- Carry one SiC wafer, 150 mm across and 0.35 mm thick, and spin it on a film of hydrogen while a layer grows at 1,050 °C. At most 5 K across the wafer.
- It lies in a pocket of a coated graphite plate: 154 mm across, 6 mm deep. The pocket's centre runs on a radius of 186 mm at up to 30 rpm.
- Datum is the pocket's floor. The wafer's upper face belongs about 9 mm above it, level with its surround within 0.1 mm.
- A fixed centring pin, 1 mm in diameter, stands 2.5 mm above the floor.
- Gas rises near the centre, drags the part round through shallow spirals, and leaves downward by a ring groove of 73 mm outer radius. Estimates: supply 3 to 4.5 mbar, lift 0.1 to 0.3 mm, torque at most 0.18 N mm.
- Wafers are loaded from above by wand.
- Hydrogen, ammonia and metal-organic vapour; no dust.
- Yearly need: 360.

A few millibar must float this disc, so it has to be light and flat. In graphite, 153 x 9 mm weighs 3 N with its wafer. The gas lifts it only inside the ring groove, which is 6 mm wide and so starts at a radius of 67 mm. Over that 0.0141 m² the weight takes 2.1 mbar on average, below the supply. Graphite also spreads heat well and grows as the plate does. The disc is turned on both sides, its recess is milled and its underside lapped for the thin film. Then 0.1 mm of SiC keeps the gases off the graphite.

Once coated, it has 0.4 mm a side in the pocket. Its flat underside reaches 3 mm beyond the ring groove, which holds back gas from the wafer's side.

The pin's hole is 1.4 mm wide, or 1.2 coated. With 0.1 a side, the disc runs on the pin and not on the pocket's wall. It is 3 mm deep, so the resting disc doesn't stand on the pin.

The recess is 150.8 mm across after coating and 0.4 deep, which puts the wafer's face 0.05 below the rim. A dish 146 mm across and 0.1 deeper leaves the wafer on its edge, free to bow.

The part in CadQuery (millimetres):

```python
"""Satellite."""

import cadquery as cq

RECESS_D, RECESS_H = 151, 0.4  # wafer pocket 150, for SiC
DISH_D, DISH_H = 146, 0.1  # the wafer lies on its edge and is free to bow
SAT_D, SAT_T = 153, 9
TIP_HOLE = 1.4
TIP_HOLE_H = 3
EDGE = 0.5

satellite = (
    cq.Workplane("XY")
    .circle(SAT_D / 2)
    .extrude(SAT_T)
    .faces("<Z")
    .edges()
    .chamfer(EDGE)
    .faces(">Z")
    .workplane()
    .cboreHole(DISH_D, RECESS_D, RECESS_H, RECESS_H + DISH_H)
    .cut(cq.Workplane("XY").circle(TIP_HOLE / 2).extrude(TIP_HOLE_H))
)

result = satellite
```
